A panel's steel door hangs on two hinges, 317 mm apart. Please design the fixed half.

The datum is the pin's axis, with X toward the frame and Y to the rear. The pin is 2.5 mm thick and is welded to the door above and below the hinge. The frame is 1.5 mm steel; its rear face is at Y 2.75, and the hinge is spot-welded there. To get there it passes a notch in the frame's edge, from X 1.5 to X 3.5, 20.5 mm long. The shut door's sheet lies right behind the pin; it has a notch of the same length, which leaves the hinge free room to X -4. Behind the frame there is free room to X 40.

The door turns 180°. It weighs about 1.2 kg; add 50 N on its free edge, 238 mm from the pins, and each hinge sees about 42 N: sideways with the door shut, front to back with it at a right angle. The joint also earths the door, so it must work uncoated for the panel's whole life indoors. We use 10,000 a year.

Bare metal that must neither rust nor lose contact points to stainless steel, so I use 304 strip, 0.8 mm thick. It is blanked and then curled on a multi-slide, which suits 10,000 a year.

The strip wraps 285° round the pin with a 2.7 mm bore, leaving 0.2 mm of play. From the curl it drops straight back through the notch: its outer face is 2.15 mm from the axis, so 1.35 mm stays free to the notch's end at X 3.5. Then it turns and lies flat on the frame's rear face, out to X 24, which leaves about 20 mm for the spot welds.

It is 20 mm long, to fill the notch with 0.5 mm to spare. The load is worst with the door at a right angle, when it pushes the lower hinge off the frame. With the first weld at X 8, 42 N x 8 mm on a section of 20 x 0.8²/6 = 2.1 mm³ gives 160 MPa, still below yield.

The part in CadQuery (millimetres):

```python
"""Hinge leaf. Curled round the pin, which is the Z axis; its tail is spot-welded behind the frame, here called the trim."""

from math import cos, radians, sin
import cadquery as cq

TRIM_T = 1.5
HINGE_LONG = 20
HINGE_PIN = 2.5
HINGE_BORE = 2.7
LEAF_T, LEAF_REACH, LEAF_CURL = 0.8, 24, 285


def polar(length, angle):
    return (length * cos(radians(angle)), length * sin(radians(angle)))


middle, tail = (HINGE_BORE + LEAF_T) / 2, HINGE_PIN / 2 + TRIM_T + LEAF_T / 2
inner, outer = HINGE_BORE / 2, HINGE_BORE / 2 + LEAF_T
# The bend has an inside radius of LEAF_T and an outside radius of 2 * LEAF_T
bend_x, bend_y = middle + 1.5 * LEAF_T, tail - 1.5 * LEAF_T

result = (
    cq.Workplane("XY")
    # curl
    .moveTo(inner, 0)
    .threePointArc(polar(inner, -LEAF_CURL / 2), polar(inner, -LEAF_CURL))
    .lineTo(*polar(outer, -LEAF_CURL))
    .threePointArc(polar(outer, -LEAF_CURL / 2), (outer, 0))
    # tail
    .lineTo(outer, bend_y)
    .tangentArcPoint((bend_x, tail - LEAF_T / 2), relative=False)
    .lineTo(LEAF_REACH, tail - LEAF_T / 2)
    .lineTo(LEAF_REACH, tail + LEAF_T / 2)
    .lineTo(bend_x, tail + LEAF_T / 2)
    .tangentArcPoint((inner, bend_y), relative=False)
    .close()
    .extrude(HINGE_LONG / 2, both=True)
)
```
